Twenty covers a year are wanted for the tail of a sealed aluminium housing that runs in water or fuel at up to 40 bar. The housing is 49 mm outside, with a 26 mm H8 bore and four M4 threads on a 40 mm circle in its end face, which is the datum. The same face has four 6 mm counterbores for the housing's own screws, on a 39 mm circle, each 30° from the nearest thread. The cover also holds a bought relief valve that vents at 1 bar from inside: M8 x 1, 6 mm of thread, with a 12 mm head 4 mm tall that seals on a flat seat and must not stand out where it could be struck. Fitters open this cover to reach the wiring, so it has to come off without a lever, even when its seals stick.

Outside pressure presses the cover inward with 4 MPa × 531 mm² = 2.1 kN, so the screws only hold it against the 1 bar that the valve allows from inside, about 53 N.

A 13 mm plug with two O-ring grooves fills the bore, behind a flange of 48 mm by 5 mm. The valve sits in a central recess, 24 mm wide and 6 mm deep, with its head 2 mm below the face. Below the recess, 12 mm of plug remains for its thread.

All four screw holes are plain 4.5 mm. Two of them could be tapped M5 to jack the cover out, but M5 screws there would press on the mouths of the housing's M4 threads, and their tips, about 4 mm wide, would spoil the first turns. So two M4 jacking threads stand on a 33 mm circle of their own, opposite each other and midway between screw holes: there the cover's own screws jack it out against plain face, 0.56 mm clear of the counterbores, whichever way round the cover is put on.

It is turned from 6061-T6, plug first, then held by the plug to bore the recess, and anodised.

The model, in build123d:

```python
"""Tail cover."""

from math import acos, cos, hypot, radians, sin, tan
from build123d import *

CLEAR = {2.2: 2.5, 3: 3.4, 4: 4.5}
EDGE = 0.5  # chamfer
GLAND_DEEP = 1.6
GLAND_WIDE = 2.65
SEAL_PLAY = 0.05
PLUG_LONG, GLANDS = 13, (3, 7.5)  # each gland's distance from the seat
LEAD_IN = (1.5, 0.5)  # long, deep
JACKS = (45, 225)  # midway between screws
VALVE_THREAD = 8
CARRIER_BORE = 26
COVER_D = 48
COVER_THICK = 5
COVER_EDGE = 1
COVER_CIRCLE, COVER_SCREWS, COVER_RECESS_D, COVER_RECESS = 40, (0, 90, 180, 270), 24, 6
COVER_JACK, COVER_JACK_CIRCLE = 4, 33  # two threads, to jack the cover out against plain face, clear of the housing's threads and counterbores


def contour(corners, closed=True):
    """Steps (point, centre, sense) through corners (x, y). A third number rounds that corner; a line has no centre."""
    steps = []
    for k, (x, y, *radius) in enumerate(corners):
        if not radius or not closed and k in (0, len(corners) - 1):
            steps.append(((x, y), None, 0))
            continue
        here = Vector(x, y)
        back, on = ((Vector(*corners[i % len(corners)][:2]) - here).normalized() for i in (k - 1, k + 1))
        half = acos(back.dot(on)) / 2
        start, end = (here + way * (radius[0] / tan(half)) for way in (back, on))
        centre = here + (back + on).normalized() * (radius[0] / sin(half))
        steps += [((start.X, start.Y), None, 0), ((end.X, end.Y), (centre.X, centre.Y), 1 if on.cross(back).Z > 0 else -1)]
    return [s for k, s in enumerate(steps) if not k or (Vector(*s[0]) - Vector(*steps[k - 1][0])).length > 1e-5]


def outline(corners, plane=Plane.XY):
    """A sketch of the closed contour."""
    steps = contour(corners)
    with BuildSketch(plane) as sketch:
        with BuildLine():
            for (start, _, _), (end, centre, sense) in zip(steps, steps[1:] + steps[:1]):
                if centre:
                    RadiusArc(start, end, -sense * hypot(end[0] - centre[0], end[1] - centre[1]))
                else:
                    Line(start, end)
        make_face()
    return sketch.sketch


def section(outside, inside=None):
    """The half section of a turned piece; both lists hold (x, radius) and run toward +x."""
    return outline(outside + (inside or [(outside[0][0], 0), (outside[-1][0], 0)])[::-1])


def band(x0, x1, d, edge0=EDGE, edge1=EDGE):
    """A diameter from x0 to x1 with chamfered ends; negative chamfers open a bore."""
    start = [(x0, d / 2 - edge0), (x0 + abs(edge0), d / 2)] if edge0 else [(x0, d / 2)]
    return start + ([(x1 - abs(edge1), d / 2), (x1, d / 2 - edge1)] if edge1 else [(x1, d / 2)])


def ring_of(circle, angles):
    """Places (y, z) on a bolt circle."""
    return [(-circle / 2 * sin(radians(a)), circle / 2 * cos(radians(a))) for a in angles]


def facing(x, way, places):
    """Places (y, z) on the end face at x that looks along way (1 or -1)."""
    return [Pos(x, y, z) * Rot(0, 90 * way, 0) for y, z in places]


def plug_outside(bore, seat=0):
    """The sealing plug of a closure, from its tip to the seat."""
    r, tip = (bore - SEAL_PLAY) / 2, seat - PLUG_LONG
    return [(tip, r - LEAD_IN[1]), (tip + LEAD_IN[0], r), (seat, r)]


def glands(bore, seat=0, places=GLANDS):
    """The sketch of a plug's O-ring grooves."""
    with BuildSketch() as sketch:
        with Locations([(seat - at, bore / 2 - GLAND_DEEP) for at in places]):
            Rectangle(GLAND_WIDE, GLAND_DEEP, align=(Align.MAX, Align.MIN))
    return sketch.sketch


COVER_OUTSIDE = plug_outside(CARRIER_BORE) + band(0, COVER_THICK, COVER_D, EDGE, COVER_EDGE)
COVER_FLOOR = COVER_THICK - COVER_RECESS
COVER_HOLLOW = band(COVER_FLOOR, COVER_THICK, COVER_RECESS_D, 0, -0.3)

with BuildPart() as cover:
    revolve(section(COVER_OUTSIDE, band(-PLUG_LONG, COVER_FLOOR, VALVE_THREAD, 0, 0) + COVER_HOLLOW), Axis.X)
    revolve(glands(CARRIER_BORE), Axis.X, mode=Mode.SUBTRACT)
    with Locations(facing(COVER_THICK, 1, ring_of(COVER_CIRCLE, COVER_SCREWS))):
        Hole(CLEAR[4] / 2)
    with Locations(facing(COVER_THICK, 1, ring_of(COVER_JACK_CIRCLE, JACKS))):
        Hole(COVER_JACK / 2)

result = cover.part
```
